Base of a piezo scanning stage; it also guides the platform in X and Y. 200 a year; −20 to 80 °C. Datum: centre of underside, z up, mm.

- Table: M6 screws at (±62.5, ±62.5).
- Light: 66 square.
- Y drives at (0, ±56), X drives at (±56, 0): two feet each, 12 wide, M3 pairs 6 apart, ±6.5 radially, seats z 11.3. Y carries X.
- Stroke 0.3 per axis, 0.46 with drift; overload stops beyond.
- Lift drives at (0, ±37.5), (±40, 0): feet 6x6, z 6.5, M2.5 from below.
- Platform: underside round the light opening at z 24.5 at rest, 23.9 before the lift drives are preloaded; in an overload it comes down on the base.
- Covers at z 27 and 1.8: M2.5 and M2 screws at (±70, ±52), (±52, ±70).
- Wiring board at z 22: M2.5 at (±45, ±67.5).
- −X wall: bushing 7.56 across at y 39, z 12; earth thread M2.5 at y −30, z 14.
- Cable clamp at (−67.6, 40), z 7, turned 12°: M2.5 pair 11.5 apart.

The base has to be a guide as well, so I cut the guide out of its floor: three nested rings, the middle one free in Y and the inner one in X. Nothing is assembled, and nothing slides.

Each moving ring hangs on four arms of 0.4 × 9.5 × 24 mm. At 0.3 mm they bend to 3 × 71,000 × 0.4 × 0.3 / 24² = 44 MPa, and together they take only about 4 N from the drives. The rings meet across 0.5 mm slots, just beyond the 0.46 mm they must allow.

The body is milled from 7075-T6 plate and lapped. The slots are wire-cut, because a cutter would push the thin arms aside. At the arms' roots they have 1 mm radii.

Shallow slots 12.1 mm wide line up the drives' feet. The floor is sunk to 7 mm under the lift drives and the clamp. The rings' underside lies at 2.3 mm, so they clear the lower cover by 0.5 mm.

CAD program (build123d, mm):

```python
"""Housing."""

from build123d import *

SIDE, HEIGHT, CORNER = 150, 29, 12
BOLT_PITCH, BOLT_HOLE, BOLT_BORE = 125, 6.6, 11  # ISO 4762 M6 screws on a metric optical table
BOLT_SEAT = 7  # height of the counterbore's floor
APERTURE, APERTURE_R = 66, 2
RIM, POST_R, LOBE_R = 1.5, 7, 3.5
EARTH_Y, EARTH_Z = -30, 14  # ISO M2.5, bare, for the user's earth lead
CABLE_Y, CABLE_Z = 39, 12
WALL, LINER = 3, 1  # outer wall and wall round the aperture
BOSS, BOSS_CUT, CAVITY_R = 49.5, 64.5, 5.5  # corner bosses
RING_Z, FLOOR = 2.3, 11.8  # underside and top of the flexure rings
WELL, WELL_HALF, WELL_X = 7, 45, 58  # the floor is sunk for the lift frames and the cable clamp
SHELF_X, SHELF_HOLE = 42, (45, 67.5)  # four shelves beside the bosses carry the board
GAP = 0.5  # round what moves
ARM_T, ARM_LENGTH, ROOT_R = 0.4, 24, 1
STOP = 0.5  # in an overload the rings meet across this slot, beyond the stroke and its drift at -20 C
INNER_X, INNER_Y, X_ROOT = 44, 42, 44
X_ARM, Y_ARM, ARM_ROOM = 49.5, 59, 3
MIDDLE_X, BAR_Y, NECK_Y, EAR_X, EAR, LUG_X, LUG_Y = 56, 46.5, 30, 66, 16, 43.5, 61.5
PAD_SET = 0.3  # each foot of a drive moves this far in preloading, so the lift drives then raise the platform by twice this
DRIVE_AT = 56
DRIVE_PAD = 13
PAD_HOLES, PAD_SPAN = 6, 13
FOOT_SLOT_W = 12.1
FOOT_SLOT_L = 30
KEY_L = 14
KEY_W = 6.05
KEY_DEPTH = 0.5
TOP = 30
PLATFORM_R = 10
SEAM = 5.5
PLATFORM_T = 8
LIFT_X, LIFT_Y = 40, 37.5
TOP_T = 2
M2, M25, M3 = 2, 2.5, 3
CLEAR = {M2: 2.5, M25: 3, M3: 3.8}  # the wide M3 holes are in the drives' feet, and let each ring be set midway between its stops
CAP_BORE = 5
CAP_DEPTH = 2.6
DRILL_DEPTH = 7.5
BUSH_D = 7.5
CLAMP_X, CLAMP_Y, CLAMP_TURN = -67.6, 40, 12  # the clamp aims the cables past the moving X frame
CLAMP_PITCH = 11.5
BOARD_Z = 22
HALF = SIDE / 2
INSIDE = HALF - WALL
EDGE, POST = HALF - RIM, BOLT_PITCH / 2 - POST_R
TOP_LEDGE, BOTTOM_LEDGE = HEIGHT - TOP_T, RING_Z - GAP
PLATFORM_Z, BAND_H = TOP - 2 * PAD_SET - PLATFORM_T, PLATFORM_T - SEAM
LINER_TOP = PLATFORM_Z + BAND_H - PAD_SET  # lower overload stop


def spot(place, *point):
    return (place * Pos(*point)).position


def about_x(half):
    return [(x, -y, *r) for x, y, *r in reversed(half)] + half


def about_y(half):
    return half + [(-x, y, *r) for x, y, *r in reversed(half)]


def all_round(quarter):
    return about_y(about_x(quarter))


def square(side, radius):
    return all_round([(side / 2, side / 2, radius)])


def cover_outline(play=0):
    edge, post, lobe = EDGE - play, POST - play, LOBE_R - play
    return all_round([(edge, post, lobe), (post, post, POST_R + play), (post, edge, lobe)])


def ring_slots():
    """Eight wire-cut slots part the floor into three rings and leave the guide arms between them"""
    t, r, rim, boss = ARM_T / 2, ROOT_R, INSIDE - GAP, BOSS_CUT - GAP
    x_tip, y_tip = X_ROOT - ARM_LENGTH, EAR + ARM_LENGTH
    stop_in, stop_out = DRIVE_AT - STOP / 2, DRIVE_AT + STOP / 2
    slots = [
        about_y([(INNER_X, INNER_Y, PLATFORM_R), (INNER_X, x_tip, r), (X_ARM - t, x_tip, r), (X_ARM - t, X_ROOT, r),
                 (INNER_X, BAR_Y, r)]),
        about_x([(stop_in, x_tip, r), (X_ARM + t, x_tip, r), (X_ARM + t, X_ROOT, r), (X_ARM + ARM_ROOM, X_ROOT, r),
                 (X_ARM + ARM_ROOM, x_tip + ARM_ROOM, r), (stop_out, x_tip, r)]),
        about_y([(EAR, stop_out, r), (EAR, Y_ARM - t, r), (y_tip, Y_ARM - t, r),
                 (y_tip, stop_in - ARM_ROOM, r), (EAR, stop_in, 0)]),
        about_x([(EAR_X, DRIVE_PAD / 2, r), (MIDDLE_X, NECK_Y, r), (MIDDLE_X, BAR_Y, r), (LUG_X, LUG_Y, r),
                 (y_tip, LUG_Y, r), (y_tip, Y_ARM + t, r), (EAR, Y_ARM + t, r), (EAR, EAR_X, r), (SHELF_X - GAP, rim, CAVITY_R - GAP),
                 (SHELF_X - GAP, boss, r), (BOSS - GAP, boss, r), (boss, BOSS - GAP, r), (boss, NECK_Y, r), (rim, NECK_Y, r)]),
    ]
    return slots + [[(-x, -y, r) for x, y, r in slot] for slot in slots]


BODY = all_round([(HALF, HALF - CORNER, 0), (HALF - CORNER, HALF, 0)])
CAVITY = all_round([(INSIDE, BOSS, CAVITY_R), (BOSS_CUT, BOSS, ROOT_R), (BOSS, BOSS_CUT, ROOT_R), (BOSS, INSIDE, CAVITY_R)])
LOW_CAVITY = all_round([(INSIDE, BOSS, CAVITY_R), (BOSS_CUT, BOSS, ROOT_R), (BOSS, BOSS_CUT, CAVITY_R),
                        (SHELF_X, BOSS_CUT, ROOT_R), (SHELF_X, INSIDE, CAVITY_R)])
SIDE_WELL = [(INSIDE, NECK_Y - CAVITY_R), (INSIDE, BOSS), (WELL_X, BOSS), (WELL_X, NECK_Y - CAVITY_R)]
WELLS = [square(2 * WELL_HALF, CAVITY_R), *[[(a * x, b * y, CAVITY_R) for x, y in SIDE_WELL] for a, b in all_round([(1, 1)])]]
OPENING = square(APERTURE, APERTURE_R)
LINER_OUTLINE = square(APERTURE + 2 * LINER, APERTURE_R + LINER)
BOLTS = all_round([(BOLT_PITCH / 2, BOLT_PITCH / 2)])
COVER_HOLES = all_round([(EDGE - LOBE_R, POST - LOBE_R), (POST - LOBE_R, EDGE - LOBE_R)])
LIFT_HOLES = [(0, -LIFT_Y), (LIFT_X, 0), (0, LIFT_Y), (-LIFT_X, 0)]
CLAMP_PLACE = Pos(CLAMP_X, CLAMP_Y, CABLE_Z) * Rot(Z=CLAMP_TURN)
CLAMP_HOLES = [tuple(spot(CLAMP_PLACE, 0, s * CLAMP_PITCH / 2))[:2] for s in (-1, 1)]
BOARD_HOLES = all_round([SHELF_HOLE])
OUTER_HOLES = all_round([(PAD_HOLES / 2, DRIVE_AT + PAD_SPAN / 2)])
MIDDLE_HOLES = all_round([(DRIVE_AT + PAD_SPAN / 2, PAD_HOLES / 2), (PAD_HOLES / 2, DRIVE_AT - PAD_SPAN / 2)])
INNER_HOLES = all_round([(DRIVE_AT - PAD_SPAN / 2, PAD_HOLES / 2)])
DRIVE_HOLES = OUTER_HOLES + MIDDLE_HOLES + INNER_HOLES


def profile(corners):
    """A polygon with a radius at each corner."""
    with BuildSketch(mode=Mode.PRIVATE) as sketch:
        with BuildLine():
            FilletPolyline([(x, y) for x, y, _ in corners], radius=[r for *_, r in corners], close=True)
        make_face()
    return sketch.sketch


with BuildPart() as housing:
    extrude(profile(BODY), HEIGHT)
    with BuildSketch(Plane.XY.offset(TOP_LEDGE)):
        add(profile(cover_outline()))
    extrude(amount=TOP_T, mode=Mode.SUBTRACT)
    for level, pockets in ((BOARD_Z, [CAVITY]), (FLOOR, [LOW_CAVITY]), (WELL, WELLS)):
        with BuildSketch(Plane.XY.offset(level)):
            add([profile(pocket) for pocket in pockets])
        extrude(amount=HEIGHT, mode=Mode.SUBTRACT)
    extrude(profile(LINER_OUTLINE), LINER_TOP)
    extrude(profile(cover_outline()), BOTTOM_LEDGE, mode=Mode.SUBTRACT)
    extrude(profile(CAVITY), RING_Z, mode=Mode.SUBTRACT)  # the rings clear the bottom cover
    with BuildSketch():
        for cut in [OPENING, *ring_slots()]:
            add(profile(cut))
    extrude(amount=HEIGHT, mode=Mode.SUBTRACT)
    with BuildSketch(Plane.XY.offset(WELL)):  # slots key the lift frames
        for k, place in enumerate(LIFT_HOLES):
            with Locations(place):
                SlotOverall(KEY_L, KEY_W, rotation=90 * k)
    extrude(amount=-KEY_DEPTH, mode=Mode.SUBTRACT)
    with BuildSketch(Plane.XY.offset(FLOOR)), PolarLocations(DRIVE_AT, 4):
        RectangleRounded(FOOT_SLOT_L, FOOT_SLOT_W, CAVITY_R)
    extrude(amount=-KEY_DEPTH, mode=Mode.SUBTRACT)
    with Locations(Plane.XY.offset(HEIGHT)), Locations(BOLTS):
        CounterBoreHole(BOLT_HOLE / 2, BOLT_BORE / 2, HEIGHT - BOLT_SEAT)
    with Locations(Plane.XY.offset(TOP_LEDGE)), Locations(COVER_HOLES):
        Hole(M25 / 2, DRILL_DEPTH)
    with Locations(Plane.XY.offset(BOTTOM_LEDGE)), Locations(COVER_HOLES):
        Hole(M2 / 2, DRILL_DEPTH)
    with Locations(Plane.XY.offset(BOARD_Z)), Locations(BOARD_HOLES):
        Hole(M25 / 2, DRILL_DEPTH)
    with Locations(Pos(Z=RING_Z) * Rot(X=180)), Locations(LIFT_HOLES):
        CounterBoreHole(CLEAR[M25] / 2, CAP_BORE / 2, CAP_DEPTH)
    with Locations(DRIVE_HOLES):
        Hole(M3 / 2)
    with Locations(CLAMP_HOLES):
        Hole(M25 / 2)
    with Locations(Plane.YZ.offset(-HALF)):
        with Locations((EARTH_Y, EARTH_Z)):
            Hole(M25 / 2, WALL)
        with Locations((CABLE_Y, CABLE_Z)):
            Hole(BUSH_D / 2, WALL)

result = housing.part
```
